- Fixed end plate of a holding brake. A friction disc is pressed against it, and an encoder's seat is mounted on its back.
- Datum: shaft axis and the friction face, z away from the disc.
- Disc: lining 59 to 70 across, 816 N, 12 N m on this face.
- Support: three spacers on the friction side at radius 39, at 30, 150 and 270 degrees, with M4 screws through them.
- Location: 4 mm dowels at radius 39, at 15 and 195 degrees.
- Encoder seat: pilot 49.95 across and 2 high; M4 screws at radius 39, at 0, 120 and 240 degrees, reaching 4.75 past its face. It must run true to the dowels.
- A hub 32.5 across turns in the middle.
- Within 90 across; 4,000 a year.

Here the surface matters more than the outline: a flat, hard-wearing face for the lining, and a bore that centres the encoder. I take C45 plate, laser-cut to an 85 mm disc and ground on both faces.

The bore is 50 H7. It takes the encoder seat's pilot and clears the hub with room to spare. Bore and dowel holes are finished in one set-up, so the encoder's centre follows the dowels without adding a clamping error.

The plate rests on only three spacers, and the 816 N press between them as well, so it needs thickness to stay flat. It is 4.8 mm thick. That also gives the encoder seat's screws 4.75 mm of thread, more than their diameter. Their tips end about flush with the friction side, 2 mm outside the lining. The spacers' screws pass through 4.5 mm holes.

The model, in build123d:

```python
"""Brake plate."""

from math import cos, radians, sin
from build123d import *

BRAKE_D = 85
BRAKE_BOLT_R, MOUNT_START, SPACER_START, SEAT_START = 39, 90, 30, 0
DOWEL_D = 4
DOWEL_START = 15
DOWEL_PLAY = 0.05
BRAKE_PLATE_T = 4.8
FIXED_PLATE_BORE = 50
CLEARANCE = {3: 3.4, 4: 4.5}
UP = (Align.CENTER, Align.CENTER, Align.MIN)


def polar(r, angle):
    return r * cos(radians(angle)), r * sin(radians(angle))


def circle_of(r, count, start=0):
    return [polar(r, start + 360 * k / count) for k in range(count)]


MOUNTS, SPACERS, SEAT_SCREWS = (circle_of(BRAKE_BOLT_R, 3, start) for start in (MOUNT_START, SPACER_START, SEAT_START))
DOWELS = circle_of(BRAKE_BOLT_R, 2, DOWEL_START)


def section(points, plane=Plane.XZ, rounds=()):
    """A closed outline; rounds lists (index of a corner, radius)."""
    with BuildSketch(plane) as outline:
        with BuildLine():
            Polyline(*points, close=True)
        make_face()
        for index, radius in rounds:
            fillet(outline.vertices().sort_by_distance((*points[index], 0))[0], radius)
    return outline.sketch


def ring_section(bore, outside, height, z=0):
    return section([(bore / 2, z), (outside / 2, z), (outside / 2, z + height), (bore / 2, z + height)])


with BuildPart() as plate:
    revolve(ring_section(FIXED_PLATE_BORE, BRAKE_D, BRAKE_PLATE_T), Axis.Z)
    for d, places in ((CLEARANCE[4], SPACERS), (4, SEAT_SCREWS), (DOWEL_D + DOWEL_PLAY, DOWELS)):
        with Locations(*places):
            Cylinder(d / 2, BRAKE_PLATE_T, align=UP, mode=Mode.SUBTRACT)

result = plate.part
```
